One small pinion is to serve all three motors of a crawling scanner: two wheel drives and the scan drive. That makes 120 a year.

The motor shaft is 5 mm, with a flat 2 mm from its axis along the last 5.5 mm. In the wheel drives the pinion meets a 90-tooth gear at 27.5 mm centres. In the scan drive it meets a 51-tooth gear at 17.75 mm. Both gears are module 0.5, 20 degrees, unshifted, with 5 mm of face. Peak motor torque is about 0.24 N m and reverses all the time. The motor turns at up to 4,700 rpm, in grease. There is no room for a nut or clip on the shaft's end.

Both centre distances give the same answer: 2 x 27.5/0.5 − 90 = 20 teeth, and 2 x 17.75/0.5 − 51 = 20. Twenty teeth need no profile shift to avoid undercut.

The pinion is 5.5 mm long, the length of the flat, and so covers the mating 5 mm with a little to spare. Tooth force is 0.24/0.005 = 48 N, which makes about 58 MPa at the root with a form factor near 3. It makes the most turns in each train, so wear matters more than strength. I use 42CrMo4, hobbed and then hardened.

The bore is broached to a D shape, 5.04 mm across with its flat at 2.02 mm. The flat carries the reversing torque, and the clearance takes the adhesive that holds the pinion endwise. Between bore and tooth roots 1.85 mm of steel remains.

The part in build123d (millimetres):

```python
"""Motor pinion."""

from math import acos, cos, degrees, pi, radians, sin, tan
from build123d import *

SLIP = 0.02  # gap for adhesive between shaft and bore, all round and at the flat
MOTOR_SHAFT_D = 5
MOTOR_FLAT = 2
FINE = 0.5
BACKLASH = 0.04
Z_MOTOR = 20
FINE_FACE = 5


def polar(r, angle, about=(0, 0)):
    return about[0] + r * cos(radians(angle)), about[1] + r * sin(radians(angle))


def outline(corners):
    """A polygon through (u, v) or (u, v, corner radius)."""
    if sum(a[0] * b[1] - b[0] * a[1] for a, b in zip(corners, corners[1:] + corners[:1])) < 0:
        corners = corners[::-1]
    with BuildSketch() as sketch:
        Polygon(*[c[:2] for c in corners], align=None)
        for u, v, radius in (c for c in corners if len(c) > 2 and c[2]):
            fillet(sketch.vertices().sort_by_distance((u, v, 0))[0], radius)
    return sketch.sketch


def oblong(u0, u1, v0, v1, radius=0):
    return outline([(u0, v0, radius), (u1, v0, radius), (u1, v1, radius), (u0, v1, radius)])


def discs(circles):
    with BuildSketch() as sketch:
        for u, v, radius in circles:
            with Locations((u, v)):
                Circle(radius)
    return sketch.sketch


def teeth(module, count, shift=0.0):
    """Involute spur teeth, 20 degrees, the first one on +X."""
    pitch_r, angle = module * count / 2, radians(20)
    base, tip, root = pitch_r * cos(angle), pitch_r + module * (1 + shift), pitch_r - module * (1.25 - shift)
    half_at_base = (module * (pi / 2 + 2 * shift * tan(angle)) - BACKLASH) / (2 * pitch_r) + tan(angle) - angle
    radii = [max(base, root), (max(base, root) + tip) / 2, tip]
    flank = [(r, degrees(half_at_base - tan(acos(base / r)) + acos(base / r))) for r in radii]
    edges, foot, crest = [], flank[0][1], flank[2][1]
    for middle in (360 * k / count for k in range(count)):
        for side in (-1, 1):
            edges.append(Edge.make_three_point_arc(*(polar(r, middle + side * a) for r, a in flank)))
            if root < base:
                edges.append(Edge.make_line(polar(root, middle + side * foot), polar(base, middle + side * foot)))
        edges.append(Edge.make_line(polar(tip, middle - crest), polar(tip, middle + crest)))
        edges.append(Edge.make_line(polar(root, middle + foot), polar(root, middle + 360 / count - foot)))
    return Face(Wire(edges))


def pad(sketch, start, end, along="Z", mode=Mode.ADD):
    """Extrudes a sketch along an axis. Its u, v are y, z along X; x, z along Y; x, y along Z."""
    plane = {"X": Plane.YZ.offset(start), "Y": Plane.XZ.offset(-end), "Z": Plane.XY.offset(start)}[along]
    extrude(sketch.moved(plane.location), amount=end - start, dir=plane.z_dir, mode=mode)


def pocket(sketch, start, end, along="Z"):
    pad(sketch, start, end, along, Mode.SUBTRACT)


MOTOR_PINION_L = FINE_FACE + 0.5
PINION_BORE_R, PINION_FLAT = MOTOR_SHAFT_D / 2 + SLIP, MOTOR_FLAT + SLIP

with BuildPart() as pinion:
    pad(teeth(FINE, Z_MOTOR), 0, MOTOR_PINION_L)
    pocket(discs([(0, 0, PINION_BORE_R)]) & oblong(-3, PINION_FLAT, -3, 3), 0, MOTOR_PINION_L)

result = pinion.part
```
